The base of a painting robot has three equal service windows. One takes the cables; the other two must be closed, yet open again for service.

Datum: the window's centre, x along the wall, y away from it.
- Opening: 240 x 172 mm, corners of 20 mm radius, in a flat machined face.
- Threads in that face: M6, 13 mm deep, at x = 0, ±65 and ±130 with y = ±100, and at x = ±134 with y = ±30.
- A flat gasket lies between. It needs even pressure all round.
- Room: 115 mm above and below the centre. M8 holes at x = ±159 must stay free for other equipment.
- Load: 0.1 bar from inside.
- Solvent vapour and overspray outside. Fitters handle it with bare hands.
- 800 a year.

The plate has to press a gasket evenly and hold 0.24 × 0.172 × 10,000 = 413 N, only 30 N for each of 14 screws. So stiffness between screws matters more than strength.

I laser-cut it from 4 mm mild steel. Taken as a strip between screw rows 200 mm apart, it sees 0.01 × 200² / 8 / (4² / 6) = 19 MPa. At 800 a year a flat outline needs no press tool.

The outline is 290 x 222 mm, which gives a 25 mm land round the opening. It leaves 10 mm between the plate's edge and the rim of the M8 holes, and 4 mm to the end of the flat face. Holes of 6.6 mm let the M6 screws find their threads. The corners are rounded to 12 mm, tumbling takes off the sharp edges, and paint keeps rust away.

CAD program (CadQuery, mm):

```python
"""Blank plate."""

import cadquery as cq

CLEARANCE = {3: 3.4, 4: 4.5, 5: 5.5, 6: 6.6, 8: 9, 10: 11, 12: 13.5, 20: 22}


def grid(us, vs):
    return [(u, v) for u in us for v in vs]


PLATE = (290, 222, 12)
PLATE_T = 4
PLATE_SCREWS = grid((-130, -65, 0, 65, 130), (-100, 100)) + grid((-134, 134), (-30, 30))

width, height, radius = PLATE

result = (
    cq.Workplane("XY")
    .rect(width, height)
    .extrude(PLATE_T)
    .edges("|Z")
    .fillet(radius)
    .faces(">Z")
    .workplane()
    .pushPoints(PLATE_SCREWS)
    .hole(CLEARANCE[6])
)
```
